This part holds two spray nozzles under a drone's motor and turns by hand for packing. It hangs on a fixed stem; measure from the stem's shoulder, which is 18 mm across.

Below the shoulder a journal tapers from 14 to 12 mm over 21.2 mm. A disc spring, 18 mm across, presses upward with 200 N on your lower face, 22 mm down. The nozzles have M12 studs, 152 mm to each side, seating 44.5 mm down, with a hose fitting screwed on above. Below its seat each nozzle is 16 mm across for 14 mm. Its valve cap points outward, starts 12.5 mm from the stud's axis and reaches up to 10 mm below the seat. A hose tee with an M12 stud seats 22 mm down, 21 mm off the axis, square to the nozzles.

Travel is 120° each way from spraying. The stem has two ribs for this, rising from the shoulder, 11.5 mm in radius and 14° wide, centred 137° either side of one nozzle's direction. Allow 20 N down on a nozzle. Farm chemicals, sun. 1,600 a year.

At 1,600 a year a mould pays, and glass-filled nylon gives stiff arms. So the yoke is one piece: a hub, two arms that slope down to the nozzles, and an eye at each end.

The arms are channels open below, 16 mm high and about 17 wide with 2.5 mm walls, so they cool evenly and leave the mould. A 20 N load at a nozzle gives 2.8 N m near the hub and about 10 MPa.

The hub's bore tapers from 14.3 to 12.4 mm, about 0.2 mm clear of the journal all round. The spring therefore presses the hub against the shoulder, and friction holds the chosen angle. A post 20° wide rises 6 mm past the shoulder on one arm's side. Half its width plus half a rib's is 17°, so it meets the ribs at 120°.

A small ledge carries the tee. All three M12 holes are 12.4 mm. Each arm also has a 16 × 7 mm slot in its top.

The model, in FreeCAD:

```python
"""Nozzle yoke."""

import math
import FreeCAD as App
import Part
from FreeCAD import Vector


def sin(a): return math.sin(math.radians(a))


def cos(a): return math.cos(math.radians(a))


def tan(a): return math.tan(math.radians(a))


def both(half): return [*half, *[(-x, y) for x, y in half[::-1] if x]]


UP = Vector(0, 0, 1)
DOWN = Vector(0, 0, -1)
STEM_D = 20
SPIGOT_D = 14
SPIGOT_TIP = 12
YOKE_HUB = 22
ARM_REACH, ARM_W, ARM_H, ARM_TOP, EYE_Z, ARM_WALL, TEE_OFF, MOULD_DRAFT = 152, 17, 16, -6, -42, 2.5, 21, 1
ARM_SLOT = (100, 16, 7)  # place, length and width
STOP_POST = (13.5, 10)


def slot(start, end, width):
    """A flat slot between the centres of its two round ends."""
    r = width / 2
    along = (end - start).normalize() * r
    side = Vector(-along.y, along.x, 0)
    return Part.Face(Part.Wire([
        Part.LineSegment(start - side, end - side).toShape(),
        Part.Arc(end - side, end + along, end + side).toShape(),
        Part.LineSegment(end + side, start + side).toShape(),
        Part.Arc(start + side, start - along, start - side).toShape(),
    ]))


def stop_post(radius, half, z, height):
    """The drafted post, with its sides on rays from the axis."""
    sections = []
    for inset, level in ((0, z), (height * tan(MOULD_DRAFT), z + height)):
        x1 = 8.6 * cos(half) + inset
        x2 = radius * cos(half) - inset
        y1, y2 = [x * tan(half) - inset / cos(half) for x in (x1, x2)]
        corners = [Vector(x1, -y1, level), Vector(x2, -y2, level), Vector(x2, y2, level), Vector(x1, y1, level)]
        sections.append(Part.makePolygon(corners + corners[:1]))
    return Part.makeLoft(sections, True, True)


def yoke_side(top, bottom):
    """The arms from the side, between two heights off their upper face."""
    line = [(ARM_REACH + 30, EYE_Z), (ARM_REACH - 12, EYE_Z), (14, ARM_TOP)]
    corners = [*both([(x, z + top) for x, z in line]), *both([(x, z + bottom) for x, z in line])[::-1]]
    points = [Vector(x, -20, z) for x, z in corners]
    return Part.Face(Part.makePolygon(points + points[:1])).extrude(Vector(0, 40, 0))


def arms_section(wall, z):
    """The drafted outline of the arms and eyes at a height, rounded where an arm runs into its eye."""
    inset = (z - (EYE_Z - ARM_H - 2)) * tan(MOULD_DRAFT)
    half = (ARM_W + 1) / 2 - wall
    radius = 12 - wall
    a = math.degrees(math.asin(half / radius))
    mid = (a + 90) / 2
    neck = ARM_REACH - radius * cos(a)
    edges = []
    for s in (1, -1):
        points = [Vector(s * x, s * y, z) for x, y in (
            (neck, -half + inset),
            (neck + inset * cos(mid), -half + inset * sin(mid)),
            (neck + inset * cos(a), -half + inset * sin(a)),
            (ARM_REACH + radius - inset, 0),
            (neck + inset * cos(a), half - inset * sin(a)),
            (neck + inset * cos(mid), half - inset * sin(mid)),
            (neck, half - inset),
            (-neck, half - inset),
        )]
        edges += [
            Part.Arc(*points[0:3]).toShape(),
            Part.Arc(*points[2:5]).toShape(),
            Part.Arc(*points[4:7]).toShape(),
            Part.LineSegment(*points[6:8]).toShape(),
        ]
    return Part.Wire(edges)


def yoke_arms(wall):
    """The two arms and their eyes, or the channel under them."""
    arms = Part.makeLoft([arms_section(wall, EYE_Z - ARM_H - 1), arms_section(wall, 0)], True, True)
    return arms.common(yoke_side(-wall, -ARM_H - wall))


def make_nozzle_yoke():
    hub_base = Vector(0, 0, -YOKE_HUB)
    channel = yoke_arms(ARM_WALL).cut(Part.makeCone(10.2, 10.6, YOKE_HUB, hub_base))

    yoke = yoke_arms(0).cut(channel)
    yoke = yoke.fuse(Part.makeCone(10, 9.6, YOKE_HUB, hub_base))
    tee = slot(Vector(0, 5, -YOKE_HUB), Vector(0, TEE_OFF, -YOKE_HUB), 17)
    yoke = yoke.fuse(tee.extrude(UP * ARM_WALL))
    yoke = yoke.fuse(stop_post(STOP_POST[0], STOP_POST[1] + 0.6, ARM_TOP - 1, 13)).removeSplitter()

    yoke = yoke.cut(Part.makeCone(STEM_D / 2 - 0.7, STEM_D / 2 - 0.5, 8))
    place, length, width = ARM_SLOT
    reach = (length - width) / 2
    for x in (-place, place):
        yoke = yoke.cut(slot(Vector(x - reach, 0, 0), Vector(x + reach, 0, 0), width).extrude(Vector(0, 0, EYE_Z)))
    yoke = yoke.cut(Part.makeCone(SPIGOT_TIP / 2 + 0.2, SPIGOT_D / 2 + 0.15, YOKE_HUB, hub_base))
    yoke = yoke.cut(Part.makeCylinder(12.4 / 2, 3, Vector(0, TEE_OFF, -YOKE_HUB), UP))
    for x in (-ARM_REACH, ARM_REACH):
        yoke = yoke.cut(Part.makeCylinder(12.4 / 2, 3, Vector(x, 0, EYE_Z), DOWN))
    return yoke.removeSplitter()


result = make_nozzle_yoke()
Part.show(result)
```
